Oil for the tool tilt cylinder of a demolition robot runs along the second boom in a rigid line, one on each side. It takes 45 L/min at 22 MPa.

Stations are from the boom's foot pin, heights from the boom's axis. Four split clamps with 16 mm bores hold the line: at 400 (height 19.9), 960 (21.7), 1,420 (35.4) and 1,980 (52.1). The first clamp tilts down by 1.1 degrees toward the tip, and the others tilt up by 1.7.

A second line lies 26 mm below. Its unions take up stations 309 to 379 and 2,086 to 2,156. All unions are cutting-ring types with nuts 30 mm across flats. They cover the last 14 mm of a pipe and stand 56 mm beyond it. Hoses join at both ends.

Rubble may strike the line. 120 a year.

The clamps fix the outside at 16 mm, so the wall is the choice. With 2 mm the bore is 12 mm and the oil runs at 6.6 m/s. The hoop stress is 22 × 14 / (2 × 2) = 77 MPa. Hydraulic tube in S235 takes that and bends easily.

The clamps lie on two straight lines that meet at station 700, so the pipe has a single bend of 2.8 degrees. Its radius is 100 mm. Both ends stay straight, as a cutting ring needs.

The ends are set by the neighbour's unions. Nuts of 30 mm can't sit side by side at a pitch of 26. This pipe therefore starts at 290 and ends at 2,180. Its own unions cover 234 to 304 and 2,166 to 2,236, clear of the other pair by 5 and 10 mm. A spanner still can't get in once the lines are clamped: between this pipe and a flat of the second line's nuts there are only 26 − 8 − 15 = 3 mm, too little for a jaw. Each line's unions must therefore be tightened, hoses included, before it is laid in the open clamps, and it comes out again to retighten them.

The part in OpenSCAD (millimetres):

```openscad
// Long pipe.

$fn = 96;

PIPE_D = 16;
PIPE_WALL = 2;
PIPE_BEND_R = 100;
PIPE_RUN = [[290, 22], [700, 14], [2180, 58]];
BEND_STEPS = 12;

function polar(radius, angle, centre = [0, 0]) = centre + radius * [cos(angle), sin(angle)];

function heading(a, b) = atan2(b[1] - a[1], b[0] - a[0]);

// A circle across the path, at a point where the path has the given heading
function ring(radius, at, angle) = [
    for (k = [0 : $fn - 1])
        let (t = 360 * k / $fn, p = polar(radius * cos(t), angle + 90, at))
            [p[0], p[1], radius * sin(t)]
];

// A pipe through three points, with a bend to the left at the middle one
module bent_pipe(points, d, radius, wall = PIPE_WALL) {
    a = heading(points[0], points[1]);
    b = heading(points[1], points[2]);
    centre = polar(radius / cos((b - a) / 2), (a + b) / 2 + 90, points[1]);
    path = [
        [points[0], a],
        for (i = [0 : BEND_STEPS])
            let (angle = a + (b - a) * i / BEND_STEPS)
                [polar(radius, angle - 90, centre), angle],
        [points[2], b]
    ];
    last = len(path) - 1;

    // Out along the outside and back along the bore
    rings = [
        for (i = [0 : last]) ring(d / 2, path[i][0], path[i][1]),
        for (i = [last : -1 : 0]) ring(d / 2 - wall, path[i][0], path[i][1])
    ];
    count = len(rings);

    polyhedron(
        points = [for (r = rings) for (p = r) p],
        faces = [
            for (i = [0 : count - 1])
                for (k = [0 : $fn - 1])
                    let (
                        i2 = (i + 1) % count,
                        k2 = (k + 1) % $fn,
                        p = i * $fn + k,
                        q = i2 * $fn + k,
                        r = i2 * $fn + k2,
                        s = i * $fn + k2
                    )
                    each [[p, q, r], [p, r, s]]
        ],
        convexity = 4
    );
}

bent_pipe(PIPE_RUN, PIPE_D, PIPE_BEND_R);
```
